A servo motor's rotor core is built up from sheets, 108 of them over a length of 54 mm, or 2,160,000 a year. The core carries the magnets' flux and passes their torque to the shaft.

Datum: shaft axis, x through the middle of the shaft's keyway.
- Shaft: 36.04 mm ground seat; keyway 5 mm wide, floor at radius 16 mm
- Magnets: eight a row, 45° apart, 26.6 mm wide, hollow underside of radius 36.83 mm, bonded with a 0.03 mm glue line
- Two rows, each on half the core's length, offset by 7.5° to cancel cogging
- Each magnet has to be located sideways while its glue cures
- Peak torque 23.3 N m for the whole core; 3,000 rpm at most

Length over count gives 0.5 mm sheet, here M400-50A electrical steel. At over two million a year it is stamped. A compound die cuts bore and rim in one stroke, so the magnets' seat runs true to the shaft.

The outside is 73.6 mm, which leaves the 0.03 mm glue line. Eight ribs, 1.2 mm wide and 0.9 mm high, stand between the magnets and leave each about 0.5 mm of play.

The 7.5° offset needs no second die. The tab that enters the keyway lies 3.75° off a rib. Half the sheets are turned over, which moves their ribs 3.75° the other way.

The bore is 36 mm, so a warmed pack shrinks on with 0.04 mm of grip. The tab, 4.94 mm wide and 1.7 mm high, sets the angle and backs up the grip; it clears the keyway's floor by 0.3 mm.

The model, in CadQuery:

```python
"""Rotor lamination. The tab lies half the stagger off a rib: the pack that is turned over shifts its magnets by the whole of it."""

import cadquery as cq

SHEET = 0.5
POLES = 8
STAGGER = 7.5
CORE_D = 73.6
CORE_RIB = (1.2, 0.9)
SEAT_D = 36
TAB_W = 5
TAB_PLAY = 0.06
TAB_DEPTH = 1.7

rib = (
    cq.Workplane("XY")
    .rect(2 * CORE_RIB[1], CORE_RIB[0])
    .extrude(SHEET)
    .edges("|Z")
    .fillet(0.25)
)
ribs = (
    cq.Workplane("XY")
    .polarArray(CORE_D / 2, STAGGER / 2, 360, POLES)
    .eachpoint(lambda loc: rib.val().moved(loc))
)
tab = (
    cq.Workplane("XY")
    .rect(2 * TAB_DEPTH, TAB_W - TAB_PLAY)
    .extrude(SHEET)
    .edges("|Z")
    .fillet(0.3)
    .translate((SEAT_D / 2, 0, 0))
)

lamination = (
    cq.Workplane("XY")
    .circle(CORE_D / 2)
    .circle(SEAT_D / 2)
    .extrude(SHEET)
    .union(ribs)
    .union(tab)
)

result = lamination
```
